- Outer wall of a carrier robot; carries no payload. 300 a year.
- Datum: plan centre, y ahead; z from the floor.
- Deck above: 460 × 730, corners R90, underside at 256. Floor plate inside: 454 × 724, z = 48 to 51. Eight fixing lugs, welded to the wall at y = ±170 and x = ±64, stand on it.
- Lidar: clear view from z = 157 to 216.5, ahead of y = 150.
- Rear: control recess within x = ±161 above 137; socket window 70 × 50 at z = 73.5, its cover on four M3 at (±40.5, ±22.5) from there; bracket tabs 20 × 1.5 at (±60, 81.25).
- Front: contact block 125 × 60 at z = 100, four M3 at (±67.5, ±22.5) from there; bumper bonded at z = 45 to 54, its cable in a sleeve Ø4.5 at x = 20, z = 49.5.
- Flanks, about y = −8: lights 210 × 13 at z = 208; hand recesses above 230.5, 254 long, widening at 45°.
- Welded floors, 1.5 thick, each with a locating tab 20 wide at x = 0: at the rear the control recess's floor, top at 137; at the front the lidar slot's floor, top at 157, and its roof, underside at 216.5.

The wall has to keep its shape, take welded floors and recesses, and look even under paint. I make it from S235, 1.5 mm, as a single strip about 2.2 m long and 211 high. All openings are laser cut in the flat, then the four corners are rolled to R90. One butt weld closes it at the middle of the front; four separate panels would need four.

The lower edge at 45 covers the floor plate's edge and backs the whole bumper. The lidar's slot parts the front into a lower wall and a skirt, which stay joined only by the flanks behind it.

The contact block's window and screw holes have 0.8 of play, because the seam runs between them and can shift one half against the other. The bumper's cable gets a notch open below, so it slips in with its plug on. Cover screws go into clinch nuts in 4.2 holes, as 1.5 mm holds too little thread. Brushing breaks the cut edges by 0.2.

The model, in FreeCAD:

```python
"""Shell wall. One strip, rolled at the four corners and butt welded at the middle of the front."""

import math
import FreeCAD as App
import Part
from FreeCAD import Vector

SIDES = (-1, 1)
LENGTH, WIDTH, HEIGHT, CORNER_R, CLEARANCE = 730, 460, 260, 90, 45
SKIN = 1.5  # sheet of the shell
DECK_T = 4
DECK_Z = HEIGHT - DECK_T
END, FLANK = LENGTH / 2, WIDTH / 2
ARC_X, ARC_Y = FLANK - CORNER_R, END - CORNER_R  # centres of the corners
TAB_W, TAB_PLAY = 20, 0.2  # locating tabs, welded in their slots and ground flush
CLINCH = {3: (4.2, 6.3, 1.5), 4: (5.4, 7.9, 2)}  # self-clinching nuts: shank, body, height
EDGE_BREAK = 0.2
SLOT_LOW, SLOT_HIGH, SLOT_END = 157, 216.5, 150
SIDE_Y, SIDE_L, SIDE_DEEP, SIDE_RELIEF = -8, 254, 27, 0.5
SIDE_RUN = SIDE_DEEP - SKIN
SIDE_LOW = DECK_Z - SIDE_RUN
MOUTH_X = 161
MOUTH_ANGLE = math.asin((MOUTH_X - ARC_X) / CORNER_R)
RECESS_LOW = 137
SLOT_PLAY = 0.5
COVER_Z = 73.5
COVER_SCREWS = [(s * 40.5, COVER_Z + k * 22.5) for s in SIDES for k in SIDES]
COVER_WINDOW = (70, 50)  # a finger above and a thumb below the ring of each plug
SERVICE_TOP, SERVICE_TAB_X = 82, 60
SIDE_LIGHT_Z = 208
LIGHT_POCKET = (210, 13, 4)
BUMPER_H = 9
BUMPER_LEAD_X = 20
BUMPER_SLEEVE = 4.5
DOCK_Z = 100
DOCK_W = 125
DOCK_H = 60
DOCK_SCREWS = [(s * 67.5, DOCK_Z + k * 22.5) for s in SIDES for k in SIDES]
DOCK_PLAY = 0.8  # in the window and the screw holes, for the seam that runs between them

X, Y, Z = Vector(1, 0, 0), Vector(0, 1, 0), Vector(0, 0, 1)


def centred_box(size, centre):
    """A box about its centre."""
    return Part.makeBox(*size, Vector(*centre) - Vector(*size) * 0.5)


def rounded_box(size, centre, radius, axis):
    """A box about its centre, with the edges along axis rounded."""
    box = centred_box(size, centre)
    edges = [e for e in box.Edges if abs(e.tangentAt(e.FirstParameter).dot(axis)) > 0.9]
    return box.makeFillet(radius, edges)


def plan(inset=0.0):
    """The body's outline, drawn in by inset, from the clearance up to the deck."""
    size = (WIDTH - 2 * inset, LENGTH - 2 * inset, DECK_Z - CLEARANCE)
    return rounded_box(size, (0, 0, (CLEARANCE + DECK_Z) / 2), CORNER_R - inset, Z)


def outline_of(points):
    """A flat face through these corners."""
    return Part.Face(Part.makePolygon([*points, points[0]]))


def mirrored(half):
    """The corners of the right half, and after them those of the left."""
    return [*half, *[(-x, y) for x, y in half[::-1]]]


def cut_edges(sheet):
    """The cut edges round both sides of a sheet, through all its bends; screw holes and nut seats stay square."""
    edges = []
    for edge in sheet.Edges:
        if len(edge.Vertexes) < 2:  # screw hole
            continue
        middle = edge.valueAt((edge.FirstParameter + edge.LastParameter) / 2)
        x, y = abs(middle.x) - ARC_X, abs(middle.y) - ARC_Y
        depth = CORNER_R - math.hypot(max(x, 0), max(y, 0))
        on_side = min(abs(depth), abs(depth - SKIN)) < 1e-4
        on_bend = min(abs(x), abs(y)) < 1e-4  # where a flat runs into a corner
        if on_side and not on_bend:
            edges.append(edge)
    return edges


REAR_WALL = -END
FRONT_WALL = END
THROUGH = 4 * SKIN  # depth of the cutters, centred on the outside of the wall


def recess_mouth(z):
    """The rear recess's mouth in plan, with ends square to the wall."""
    reach = 2 * CORNER_R
    half = [(ARC_X, -ARC_Y), (ARC_X + reach * math.sin(MOUTH_ANGLE), -ARC_Y - reach * math.cos(MOUTH_ANGLE))]
    return outline_of([Vector(x, y, z) for x, y in mirrored(half)])


def screw_hole(diameter, x, y, z):
    """A cutter for a round hole through the front or rear wall."""
    return Part.makeCylinder(diameter / 2, THROUGH, Vector(x, y - THROUGH / 2, z), Y)


brushed = True

wall = plan().cut(plan(SKIN))

recess = recess_mouth(RECESS_LOW).extrude(Vector(0, 0, HEIGHT))
# lidar slot
lidar_slot = Part.makeBox(2 * WIDTH, LENGTH, SLOT_HIGH - SLOT_LOW, Vector(-WIDTH, SLOT_END, SLOT_LOW))
half = SIDE_L / 2 + SIDE_RELIEF
side_recess = outline_of([
    Vector(-WIDTH, SIDE_Y + k * run, z)
    for k, run, z in ((-1, half, SIDE_LOW), (1, half, SIDE_LOW), (1, half + SIDE_RUN, DECK_Z), (-1, half + SIDE_RUN, DECK_Z))
]).extrude(Vector(2 * WIDTH, 0, 0))
# windows for the side lights, which sit inside the wall
side_lights = rounded_box((2 * WIDTH, *LIGHT_POCKET[:2]), (0, SIDE_Y, SIDE_LIGHT_Z), 1, X)
wall = wall.cut([recess, lidar_slot, side_recess, side_lights])

rear = [rounded_box((COVER_WINDOW[0], THROUGH, COVER_WINDOW[1]), (0, REAR_WALL, COVER_Z), 3, Y)]
rear += [screw_hole(CLINCH[3][0], x, REAR_WALL, z) for x, z in COVER_SCREWS]
rear += [
    centred_box((TAB_W + TAB_PLAY, THROUGH, SKIN + TAB_PLAY), (s * SERVICE_TAB_X, REAR_WALL, SERVICE_TOP - SKIN / 2))
    for s in SIDES
]
rear.append(centred_box((TAB_W + TAB_PLAY, THROUGH, 2 * SKIN), (0, REAR_WALL, RECESS_LOW)))
wall = wall.cut(rear)

front = [centred_box((DOCK_W + DOCK_PLAY, THROUGH, DOCK_H + DOCK_PLAY), (0, FRONT_WALL, DOCK_Z))]
front += [screw_hole(3 + DOCK_PLAY, x, FRONT_WALL, z) for x, z in DOCK_SCREWS]
front += [centred_box((TAB_W + TAB_PLAY, THROUGH, 2 * SKIN), (0, FRONT_WALL, z)) for z in (SLOT_LOW, SLOT_HIGH)]
# the bumper's lead slips in from below
front.append(rounded_box(
    (BUMPER_SLEEVE + SLOT_PLAY, THROUGH, BUMPER_H + BUMPER_SLEEVE + SLOT_PLAY),
    (BUMPER_LEAD_X, FRONT_WALL, CLEARANCE), 2, Y))
wall = wall.cut(front).Solids[0]

if brushed:
    wall = wall.makeChamfer(EDGE_BREAK, cut_edges(wall))

result = wall
Part.show(result)
```
